- Keeps a wafer cassette from swaying sideways in a rotor; one stands on each side.
- Datum: the rotor's middle plane, and the front face of the drive-end dish.
- The cassette's upper wall is 68 mm from the middle plane and grows outward by 0.3 mm when warm. It must stay free, with no more than 0.7 mm of gap cold.
- Foot: a 6.2 mm hole through the 2.5 mm dish, countersunk at 90° to 9 mm across at the back and welded through from there.
- Head: points straight away from the middle plane, its axis 154.5 mm above the dish, into a blind slot 6.4 mm wide that ends 108 mm from the middle plane.
- The cassette slides in from the head end and must not catch.
- At 2,000 rpm: 150 N outward, spread along the rod, with 1.7 N·m at the foot.
- Wet, 20 to 60 °C; 400 a year.

A round bar touches the wall along a line and holds no water. The hole and slot call for 6 mm bar. Its axis stands 71.5 mm from the middle plane, which leaves 0.5 mm to the cassette cold and 0.2 mm warm.

At the foot, 1.7 N·m on a 6 mm bar (21.2 mm³) gives 80 MPa, less than half the 170 MPa yield of 316L.

One bend joins the upright and the head. Its 18 mm radius, three diameters, bends cleanly and curves away from the cassette, so it also works as the lead-in. The head runs out to the end of its slot, where the spin holds it.

The foot goes the full 2.5 mm through the dish and ends flush with the back for the weld. Both ends have 0.5 mm chamfers. It is cold-drawn bar, cut, chamfered and bent, with no other machining.

The model, in CadQuery:

```python
"""Side rod, drawn about the axis of its upright.

z = 0 is the front face of the dish; x runs along the head, away from the middle plane, which lies at x = -71.5.
"""

import cadquery as cq

CAGE_H = 159  # from the dish to the ring at the rotor's head end
RELIEF_T = 2.5
BLOCK_AT = 99  # from the middle plane to the slot's mouth
SLOT_DEPTH = 9
LEAD_IN = 0.5  # on the slot's mouth and the rods' ends
ROD_D, ROD_BEND_R = 6, 18
ROD_DROP = 4.5  # from the ring to the axis of a rod's head
ROD_H = CAGE_H - ROD_DROP
SIDE_Y = 71.5
SIDE_REACH = BLOCK_AT - SIDE_Y


def rod_path(start, reach):
    return (
        cq.Workplane("XZ")
        .moveTo(0, start)
        .lineTo(0, ROD_H - ROD_BEND_R)
        .tangentArcPoint((ROD_BEND_R, ROD_H), relative=False)
        .lineTo(reach, ROD_H)
    )


start = -RELIEF_T
reach = SIDE_REACH

path = rod_path(start, reach + SLOT_DEPTH)
rod = (
    cq.Workplane("XY", origin=(0, 0, start))
    .circle(ROD_D / 2)
    .sweep(path)
    .faces("%PLANE")
    .edges()
    .chamfer(LEAD_IN)
)

result = rod
```
